Requirements for the arm that turns a push rod's stroke into the swing of a wiper spindle:

- Distance from spindle axis to ball joint: 60 mm.
- The spindle's foot is 10.04 mm across its hardened knurl, with an 11.96 mm shoulder above. It is long enough for 4 mm of metal and a formed head 13 mm across.
- The ball stud has an 8 mm shank for the same 4 mm, a 13.5 mm collar and an 11.5 mm formed head. A rubber boot, 14.7 mm inside at its lip, seals on the face round the collar.
- The ball's centre stands 10.5 mm off the face. The rod's force reaches 1,420 N with a frozen blade, of which up to 1,230 N acts square to the lever.
- The same piece must serve both sides of the car, with the ball above or below.
- Wet, salty cowl. Two in each module, 200,000 a year.

A flat strip with two holes does the job and can be turned over for the other side. It is stamped from 4 mm S355 in a progressive die, tumbled and zinc plated.

The outline is a slot shape 20 mm wide, with round ends about the two holes. That leaves 5 mm of metal beside the 10 mm hole and 6 mm beside the 8 mm one, more than the sheet's thickness, so the holes pierce cleanly and survive riveting. The width also gives the boot's lip a flat seat.

Bending in the lever's own plane is greatest at the spindle's hole. There the section modulus is 4 × (20³ − 10³) / 12 / 10 = 233 mm³, and 1,230 N × 60 mm gives 316 MPa, under the steel's 355. The ball's offset bends the strip out of its plane too: 710 N × 12.5 mm / 53 mm³ = 167 MPa. Just past the spindle's shoulder, where about 250 MPa remain in the plane, one edge reaches some 420 MPa. That is past yield, so a stall test must show whether the lever stays straight.

The model, in CadQuery:

```python
"""Lever."""

import cadquery as cq

FOOT_D = 10
LEVER_R, LEVER_WIDTH, LEVER_T = 60, 20, 4
SHANK_D = 8

lever = (
    cq.Workplane("XY")
    .center(LEVER_R / 2, 0)
    .slot2D(LEVER_R + LEVER_WIDTH, LEVER_WIDTH)
    .extrude(LEVER_T)
)
foot_hole = cq.Workplane("XY").circle(FOOT_D / 2).extrude(LEVER_T)
shank_hole = cq.Workplane("XY").center(LEVER_R, 0).circle(SHANK_D / 2).extrude(LEVER_T)

result = lever.cut(foot_hole).cut(shank_hole)
```
